A portable milling machine stands on a rectangular base frame, and this member closes the frame at the front or the rear. It joins two side members whose centrelines are 2,000 mm apart; they are closed rectangular sections 200 mm wide and 100 mm high with 6 mm walls, and their ends are cut at 45° in plan. At the rear, two flat sole plates that carry the machine's beds lie on top of the side members and reach 35 mm over this member's inner edge, across the corner joints. It must keep the sides parallel under 2.5 kN along its length, lie flat on concrete or steel outdoors, and be made 24 times a year.

The side members set the section: to meet them edge to edge at a 45° corner, this member is the same 200 x 100 x 6 hollow section in S235. It is sawn to a mitre at both ends, 2,000 mm long on its centreline, 2,200 on the outer edge and 1,800 on the inner one. Butted square ends would leave the side tubes' slanted mouths open to water.

Strength is no issue. The section has about 3,360 mm², so 2.5 kN gives 0.7 MPa. What counts is the full-depth weld all round each corner, which keeps the rectangle from racking. Its bead is ground flush on the underside, or the frame would stand on its welds, and on top at the rear before the sole plates go on.

One 6 mm hole in the middle of the underside vents the tube during welding.

The model, in build123d:

```python
"""Frame end."""

from functools import cache
from typing import NamedTuple
from build123d import *

TUBE_W, TUBE_H, TUBE_R = 200, 100, 12
TUBE_WALL = 6
FRAME_W = 2000
PZ = (0, 0, 1)
BOTH = (-1, 1)
CUT = Mode.SUBTRACT
HANGING = (Align.CENTER, Align.CENTER, Align.MAX)


class Holes(NamedTuple):
    """Like holes: their mouths, the way into the metal, and their sizes. A sink without a depth is a countersink."""

    at: list
    way: tuple
    d: float
    depth: float
    through: bool = False
    thread: float = 0
    thread_depth: float = 0
    pitch: float = 0
    sink: float = 0
    sink_depth: float = 0
    reamed: bool = False

    def mouths(self, depth=0):
        """A frame in each hole at that depth, with z pointing out."""
        return [Location(Plane(Vector(p) + Vector(self.way) * depth, z_dir=-Vector(self.way))) for p in self.at]

    def seats(self):
        return self.mouths(self.sink_depth)

    def threads(self):
        return [thread(False, self.thread, self.pitch, p, tuple(Vector(p) + Vector(self.way) * self.thread_depth)) for p in self.at]


def thread(male, d, pitch, start, end):
    return {"male": male, "d": d, "pitch": pitch, "from": list(start), "to": list(end)}


def drill(*patterns):
    for h in patterns:
        with Locations(*h.mouths()):
            Cylinder(h.d / 2, h.depth, align=HANGING, mode=CUT)
            if h.thread:
                Cylinder(h.thread / 2, h.thread_depth, align=HANGING, mode=CUT)
            if h.sink_depth:
                Cylinder(h.sink / 2, h.sink_depth, align=HANGING, mode=CUT)
            elif h.sink:
                Cone(h.d / 2 - 0.5, h.sink / 2, (h.sink - h.d) / 2 + 0.5, align=HANGING, mode=CUT)


FRAME_END_HOLES = [Holes([(0, 0, -TUBE_H / 2)], PZ, 6, TUBE_WALL, True)]  # vent for welding


def frame_tube(length, holes):
    with BuildPart() as tube:
        with BuildSketch(Plane.YZ):
            RectangleRounded(TUBE_W, TUBE_H, TUBE_R)
            RectangleRounded(TUBE_W - 2 * TUBE_WALL, TUBE_H - 2 * TUBE_WALL, TUBE_R - TUBE_WALL, mode=CUT)
        extrude(amount=length / 2 + TUBE_W, both=True)
        for end in BOTH:
            split(bisect_by=Plane((end * length / 2, 0, 0), z_dir=(end, 1, 0)), keep=Keep.BOTTOM)
        drill(*holes)
    return tube.part


@cache
def make_frame_end():
    return frame_tube(FRAME_W, FRAME_END_HOLES)


result = make_frame_end()
```
